- Second stage of a two-stage air ejector: it takes the first stage's jet, draws in more air and slows the exhaust.
- Datum: z along the axis, from the inner shoulder of the 13 mm bore that holds the cartridge.
- Mixing nozzle: 11.5 mm shoulder at z = 13, then an 8.78 mm press spigot to z = 17. Its 3.8 mm jet leaves at z = 28.
- Rubber flap on that nozzle: a 0.5 mm sleeve, 8.6 mm outside at z = 17 and 7.6 mm at z = 27. It must close the air inlets from inside and fold inward to open them.
- Air comes along the outside of the part; a 10.5 × 1.5 O-ring must part it from the exhaust.
- Retaining cap: bears at z = 38, with a 10 mm bore to 1.6 mm depth and a 10.8 mm recess behind. It must turn freely and pull the cartridge out.
- 1,000 a year.

Everything here is round except the air inlets, so the body is turned from acetal and cross-drilled. Acetal also gives enough for the press fit and the snap bead.

An 8.7 mm seat takes the nozzle's spigot with 0.08 mm of press. From z = 17 to 27 the bore is a cone of the flap's own shape, so the flap meets it only as it comes home. Four 3.5 mm windows at z = 23.3 lie well inside that cone.

Outside, an 11.5 mm waist leaves a ring of 29 mm² for air to reach the windows. Behind it the body grows to 12.8 mm and carries the O-ring groove; a 10.6 mm root squeezes the ring by 20%.

The throat begins 2 mm after the jet. It is 5.2 mm wide, runs straight to z = 34.5 and opens to 7.2 mm at the end. A 10.6 mm bead catches behind the cap's 10 mm bore and lets it turn.

The model, in CadQuery:

```python
"""Cartridge body."""

import cadquery as cq

LEAD = 0.3  # lead-in at the mouths of holes
RING_GROOVE_W = 2
EJECTOR_L = 38
CARTRIDGE_D = 12.8
CARTRIDGE_WAIST_D = 11.5
MIXER_SHOULDER = 13
MIXER_SPIGOT = 17
CARTRIDGE_SEAT_D, CARTRIDGE_WINDOWS, CARTRIDGE_WAIST_TO, CARTRIDGE_GROOVE, CARTRIDGE_ROOT = 8.7, (3.5, 23.3), 28, 30.5, 10.6
STAGE_SEAT = [(8.6, MIXER_SPIGOT), (7.6, 27)]  # diameter, place: a cone, which the flap meets only as it comes home
DIFFUSER = [(5.2, 30), (5.2, 34.5), (7.2, EJECTOR_L + 3.8)]  # diameter, place
SNAP_D, SNAP_BEAD_D, SNAP_AT, SNAP_PLAY = 10, 10.6, 1.8, 0.2


def revolved(points):
    """A half section (radius, z), revolved about z."""
    return cq.Workplane("XZ").polyline(points).close().revolve(360, (0, 0, 0), (0, 1, 0))


def ring_groove(root, z):
    return revolved([(root / 2, z), (root, z), (root, z + RING_GROOVE_W), (root / 2, z + RING_GROOVE_W)])


def cross_window(d, z):
    return cq.Workplane("YZ", origin=(0, 0, z)).circle(d / 2).extrude(CARTRIDGE_D, both=True)


CARTRIDGE_OUTSIDE = [(CARTRIDGE_WAIST_D / 2 - LEAD, MIXER_SHOULDER), (CARTRIDGE_WAIST_D / 2, MIXER_SHOULDER + LEAD), (CARTRIDGE_WAIST_D / 2, CARTRIDGE_WAIST_TO),
                     (CARTRIDGE_D / 2, CARTRIDGE_WAIST_TO + 1), (CARTRIDGE_D / 2, EJECTOR_L), ((SNAP_D - SNAP_PLAY / 2) / 2, EJECTOR_L), ((SNAP_D - SNAP_PLAY / 2) / 2, EJECTOR_L + SNAP_AT),
                     (SNAP_BEAD_D / 2, EJECTOR_L + SNAP_AT), (SNAP_BEAD_D / 2, EJECTOR_L + SNAP_AT + 0.6), (SNAP_D / 2 - LEAD, DIFFUSER[-1][1])]
CARTRIDGE_INSIDE = [(CARTRIDGE_SEAT_D / 2 + LEAD, MIXER_SHOULDER), (CARTRIDGE_SEAT_D / 2, MIXER_SHOULDER + LEAD), (CARTRIDGE_SEAT_D / 2, MIXER_SPIGOT - LEAD),
                    *[(d / 2, z) for d, z in STAGE_SEAT], (STAGE_SEAT[1][0] / 2, STAGE_SEAT[1][1] + LEAD), *[(d / 2, z) for d, z in DIFFUSER]]

window = cross_window(*CARTRIDGE_WINDOWS)

result = (
    revolved(CARTRIDGE_OUTSIDE + CARTRIDGE_INSIDE[::-1])
    .cut(ring_groove(CARTRIDGE_ROOT, CARTRIDGE_GROOVE))
    .cut(window)
    .cut(window.rotate((0, 0, 0), (0, 0, 1), 90))
)
```
